A lid closes the front of a five-position dial on a laboratory hand tool and turns with it. Depths are in mm below the dial's rim, radii from its axis.
- The dial's cup is 28.1 in diameter at the rim, 27.9 at its floor, and 5.1 deep.
- Two opposite windows in the floor, 5.1 wide, reaching inwards to radius 12.5 and both centred 1 to the same side of the axis, are open to the back at 8.4. Each has a ledge facing backwards, at 5.7 by radius 13.95 and sloping to 6.1 by radius 14.6.
- Inside the cup, a spring reaches radius 12 and a screw head comes up to 2.1 below the rim.
- The lid goes on by hand, in one position only, and can be prised off with a blade. The blade enters by a notch in the dial's rim, 3.5 wide and 0.6 deep, a quarter turn from the windows.
- Five marks, 72° apart, one of them at the lower window, seen from the front with the windows' offset to the right. It belongs to position 2; 3, 4, 5 and 1 follow anticlockwise.
- It is wiped with water or isopropanol.
- 20,000 a year.

Snapping on by hand without screws calls for hooks in a tough, springy plastic: acetal, injection moulded, with side slides for the barbs.

The disc is 30 mm across and 2.4 mm high. A 2 mm deep skirt centres it in the cup. Two hooks of the same curve reach 7.9 mm down outside the spring's circle. As both stand 1 mm off centre, the lid fits one way round only.

Each hook is about 5 mm wide and thins from 1.15 mm at its root to 0.85 mm behind the barb, and to 0.5 mm at its tip. In passing the cup's wall it bends 0.45 mm, a strain of 1.5 × 1.15 × 0.45 / 6.2² = 2 %, which acetal stands. The barbs are bevelled on both sides, so a blade can lift the lid again. The price is a hold only 0.45 mm deep.

The marks are ticks, sunk 0.3 mm. They are all alike, and alone wouldn't show which position is set. So each tick has its figure, 1 to 5, at its inner end, 3 mm high and sunk 0.3 mm too. The figures' heads point to the axis, so the set one, which stands lowest, reads upright.

The part in CadQuery (millimetres):

```python
"""Dial lid."""

from math import radians, tan
import cadquery as cq

WIDTH = 33
HALF = WIDTH / 2
DRAFT = 0.75
SLOPE = tan(radians(DRAFT))
DIAL_H = 8.4
SETTINGS = 5
LID_D, LID_H = 30, 2.4
CUP_D = 28
CATCH_Z = 2.7
BARB = 0.5
HOOK_L = 7.9
HOOK_W = 5
HOOK_X = 1
FIGURES = [  # outlines of 1 to 5, 3 high
    [(-0.1, 1.5), (0.3, 1.5), (0.3, -1.5), (-0.2, -1.5), (-0.2, 0.8), (-0.8, 0.4), (-0.8, 0.95)],
    [(-0.9, 1.5), (0.9, 1.5), (0.9, -0.25), (-0.4, -0.25), (-0.4, -1), (0.9, -1),
     (0.9, -1.5), (-0.9, -1.5), (-0.9, 0.25), (0.4, 0.25), (0.4, 1), (-0.9, 1)],
    [(-0.9, 1.5), (0.9, 1.5), (0.9, -1.5), (-0.9, -1.5), (-0.9, -1), (0.4, -1),
     (0.4, -0.25), (-0.9, -0.25), (-0.9, 0.25), (0.4, 0.25), (0.4, 1), (-0.9, 1)],
    [(-0.9, 1.5), (-0.4, 1.5), (-0.4, 0.25), (0.4, 0.25), (0.4, 1.5),
     (0.9, 1.5), (0.9, -1.5), (0.4, -1.5), (0.4, -0.25), (-0.9, -0.25)],
    [(0.9, 1.5), (-0.9, 1.5), (-0.9, -0.25), (0.4, -0.25), (0.4, -1), (-0.9, -1),
     (-0.9, -1.5), (0.9, -1.5), (0.9, 0.25), (-0.4, 0.25), (-0.4, 1), (0.9, 1)],
]

r, catch, tip = CUP_D / 2 - 0.1, CATCH_Z - DIAL_H, -HOOK_L

# the skirt
lid = (
    cq.Workplane("XZ")
    .polyline([
        (0, 0.5), (r - 1.15, 0.5), (r - 0.85, tip + 1.2), (r - 0.5, tip), (r, tip),
        (r + BARB, catch - 0.7), (r + BARB, catch - 0.3), (r, catch), (r, 0),
        (LID_D / 2, 0), (LID_D / 2 - LID_H * SLOPE, LID_H), (0, LID_H),
    ])
    .close()
    .revolve(360, (0, 0, 0), (0, 1, 0))
    .faces(">Z").edges().fillet(1.2)
)

# of the skirt, two hooks and two short arcs are left
for s in (-1, 1):
    gap = (
        cq.Workplane("XZ")
        .polyline([
            (HOOK_X + s * (HOOK_W / 2 + u), z)
            for u, z in ((0.1, 0), (-0.2, tip), (HALF, tip), (HALF, -2), (1.7, -2), (1.6, 0))
        ])
        .close()
        .extrude(HALF, both=True)
    )
    lid = lid.cut(gap)

# a tick for each position
ticks = (
    cq.Workplane("XY", origin=(0, 0, LID_H))
    .polarArray(11.5, -90, 360, SETTINGS)
    .slot2D(3.5, 0.8)
    .extrude(-0.3)
)
lid = lid.cut(ticks)

# each tick's figure, its head to the axis; 2 is at the lower hook
for n, outline in enumerate(FIGURES, 1):
    figure = (
        cq.Workplane("XY", origin=(0, -7.5, LID_H))
        .polyline(outline)
        .close()
        .extrude(-0.3)
        .rotate((0, 0, 0), (0, 0, 1), (n - 2) * 360 / SETTINGS)
    )
    lid = lid.cut(figure)

result = lid
```
